Seals the joint between a motor's cast neck and the connection box on top of it. Both faces are flat, as cast and unpainted.

From the centre of the joint:
- Neck face 69 mm square, box face 71.7 mm square.
- Central passage 60 mm square, with corner lands for the screws.
- Four M4 screws on a 56 mm square. Their holes open into the inside of the box.
- Round each screw the box has a collar, 7 mm in diameter and 1.2 mm high, which lands on the neck and sets the gap.

Required:
- Dust and water jets kept out (IP55), -20 °C to 40 °C ambient, beside a warm motor.
- The box can be refitted in any of four quarter turns.
- It must stay with the box when the box is lifted off.
- 30,000 a year.

The screw holes lead into the box, so a seal inside them would let water in along the threads. The gasket therefore runs outside all four screws as one closed frame.

It is 69.5 mm square outside and 63.5 mm inside, a web of 3 mm, which is narrow but can be cut and handled. The inner corners have a 3.75 mm radius centred on the screws, so they pass round the collars with 0.25 mm to spare. The collars thus centre the gasket while it is glued to the box. A square frame is the same after each quarter turn.

The collars fix the gap at 1.2 mm. Sheet of 1.5 mm is squeezed by 20%, enough to follow faces left as cast, and hard tightening cannot crush it further.

Soft NBR sheet suits the temperature and shrugs off oil. A steel-rule die cuts the frame in one stroke, with no moulding tool to pay for.

The model, in build123d:

```python
"""Base gasket."""

from build123d import *

NECK_SCREWS = 56
GASKET_W = 69.5
GASKET_T = 1.5
BOX_COLLAR_D = 7
COLLAR_PLAY = 0.5
BASE_GASKET_R = (BOX_COLLAR_D + COLLAR_PLAY) / 2
BASE_GASKET_INSIDE = NECK_SCREWS + 2 * BASE_GASKET_R

with BuildPart() as gasket:
    with BuildSketch():
        RectangleRounded(GASKET_W, GASKET_W, 2)
        RectangleRounded(BASE_GASKET_INSIDE, BASE_GASKET_INSIDE, BASE_GASKET_R, mode=Mode.SUBTRACT)
    extrude(amount=GASKET_T)

result = gasket.part
```
